A water-cooled welding torch has a bent neck in which water flows out and back between two tubes. Two ribs on opposite sides part the flows. Design the one on the outside of the bend.

The inner tube is 7 mm outside; the outer tube has a 12 mm bore. From the floor of the water pocket the neck runs straight for 95 mm, then bends 38 degrees at a radius of 90 mm on its middle line. The neck's head closes the water space 36 mm past the bend. The water must turn round there, past the ends of both ribs, with no tighter passage than before.

Tubes and ribs are put together straight and soldered, then bent as one. Water enters at 3 bar, and the torch carries 350 A. A small leak past the rib does no harm. 150 a year.

The gap between the tubes is (12 - 7) / 2 = 2.5 mm. A round wire of 2.4 mm fills it with 0.05 mm to spare on each side, so the outer tube still slides over. The little that leaks past does not matter.

Copper wire solders easily to the inner tube and is soft enough to bend with the neck. It only needs cutting to length. Its middle lies 4.75 mm from the neck's line, so on the outside of the bend it follows a radius of 94.75 mm.

The rib starts on the pocket's floor, where the flows must already be apart, and stops 29 mm past the bend. That leaves 7 mm to the head. The openings at both ribs together give 2 x 7 x 2.5 = 35 mm², about as much as the 33 mm² of each half of the ring. The water therefore turns without a throttle.

The wire is soldered in straight and stretches by 5% in the bend. So it is cut to the length of the neck's middle line, 95 + 59.7 + 29 = 183.7 mm, not to the 186.8 mm that the bent rib measures. Cut to that, it would end 3 mm nearer the head.

The part in build123d (millimetres):

```python
"""Outer water rib, drawn as bent. The neck starts along z; the water pocket's floor lies at z = 157, and the neck bends toward -x."""

from collections import namedtuple
from build123d import *

Y = Vector(0, 1, 0)
NECK_FOOT_TOP = 165
NECK_STRAIGHT = 252
NECK_R = 90
NECK_ANGLE = 38
NOZZLE_AT = 28
NOZZLE_SEAT = 28
NECK_END = NOZZLE_AT + NOZZLE_SEAT
NECK_WASHER_T = 2
NECK_HEAD_L = 22
SOLDER_LAP = 6
NECK_FACE, WATER_FLOOR = NECK_END + NECK_WASHER_T, NECK_FOOT_TOP - 8
WATER_END = NECK_FACE - NECK_HEAD_L
Tube = namedtuple("Tube", "d wall root end off", defaults=[0])  # from z = root to that far past the bend, that far off the neck's line
GAS_TUBE = Tube(7, 0.5, WATER_FLOOR - 8, WATER_END + SOLDER_LAP)
CURRENT_TUBE = Tube(14, 1, NECK_FOOT_TOP - SOLDER_LAP, WATER_END + SOLDER_LAP)
WATER_BORE = CURRENT_TUBE.d - 2 * CURRENT_TUBE.wall
WATER_R = (GAS_TUBE.d + WATER_BORE) / 4
INNER_RIB, OUTER_RIB = (Tube(2.4, 0, WATER_FLOOR, WATER_END - 7, hand * WATER_R) for hand in (-1, 1))


def past_bend(length):
    """The place on the neck's axis that far beyond its bend."""
    return Pos(-NECK_R, 0, NECK_STRAIGHT) * Rot(0, -NECK_ANGLE, 0) * Pos(NECK_R, 0, length)


tube = OUTER_RIB

with BuildSketch() as section:
    with Locations((tube.off, 0)):
        Circle(tube.d / 2)
        if tube.wall:
            Circle(tube.d / 2 - tube.wall, mode=Mode.SUBTRACT)
with BuildPart() as neck:
    extrude(Pos(0, 0, tube.root) * section.face(), NECK_STRAIGHT - tube.root)
    revolve(Pos(0, 0, NECK_STRAIGHT) * section.face(), Axis((-NECK_R, 0, NECK_STRAIGHT), -Y), NECK_ANGLE)
    extrude(past_bend(0) * section.face(), tube.end)

result = neck.part
```
